Crews must be able to drag or lash down a 2 t tracked machine with an ordinary shackle, whose pin is up to 25 mm thick. Two of these parts stand on the flat front of the chassis, one on each side.

Take the chassis's front face and the ground as datums. The face is available from 95 to 295 mm high. It has an open 6.6 mm tooling hole at 220 mm, on the part's middle plane, which the part should cover. Above it a plastic hood, with its lower edge at 296 mm, stands 12 mm forward of the face and must not be touched.

One part alone may have to take 20 kN straight ahead, in mud and rain. Yearly need: 100.

The pull lies in one plane, so a single upright plate of 12.7 mm S355, cut by laser and welded on edge, carries it directly. The hole is 30 mm for the 25 mm pin, in a round head of 28 mm radius. That leaves 13 mm of steel on each side: 20,000 / (2 x 13 x 12.7) = 61 MPa.

The hole sits 275 mm above the ground, and the head stands about 83 mm out from the chassis. Behind it the upper edge dips to about 270 mm, which keeps the plate clear of the hood's edge.

The foot runs from 170 to 268 mm high and covers the tooling hole. The pull passes 56 mm above the foot's middle. Bending and tension together give about 71 MPa there, and about 82 MPa in the neck under the dip. Tumbling breaks the edges for hands. They can still cut a loaded textile sling, so a sling goes on the shackle and never straight through the hole.

The model, in CadQuery:

```python
"""Tow eye. The chassis's front face is x = -689.53, and forward is -x; z = 0 is the ground, and y = 0 the plate's middle plane."""

import math
import cadquery as cq

T10 = 9.53
T13 = 12.7
TUB_X = (-680, 446)
TOW_EYE = (-745, 275)


def sin(degrees):
    return math.sin(math.radians(degrees))


def cos(degrees):
    return math.cos(math.radians(degrees))


def heading(a, b):
    return math.degrees(math.atan2(b[1] - a[1], b[0] - a[0]))


def polar(radius, degrees, about=(0, 0)):
    return about[0] + radius * cos(degrees), about[1] + radius * sin(degrees)


def wrap(plane, *discs):
    """The outline that runs anticlockwise round discs (x, y, radius); a negative radius is a hollow, none a sharp corner."""
    discs = [(*d, 0)[:3] for d in discs]
    runs = []
    for a, b in zip(discs, discs[1:] + discs[:1]):
        side = heading(a, b) - 90 - math.degrees(math.asin((b[2] - a[2]) / math.dist(a[:2], b[:2])))
        runs.append((polar(a[2], side, a), polar(b[2], side, b)))
    outline = cq.Workplane(plane).moveTo(*runs[0][0])
    for (_, end), (after, _) in zip(runs, runs[1:] + runs[:1]):
        outline = outline.lineTo(*end)
        if math.dist(end, after) > 1e-6:
            outline = outline.tangentArcPoint(after, relative=False)
    return outline.close()


root = TUB_X[0] - T10
eye = (
    wrap("XZ", (root, 170), (root, 268), (root - 13, 280, -10), (*TOW_EYE, 28), (root - 28, 200))
    .moveTo(*TOW_EYE)
    .circle(30 / 2)
    .extrude(T13 / 2, both=True)
)

result = eye
```
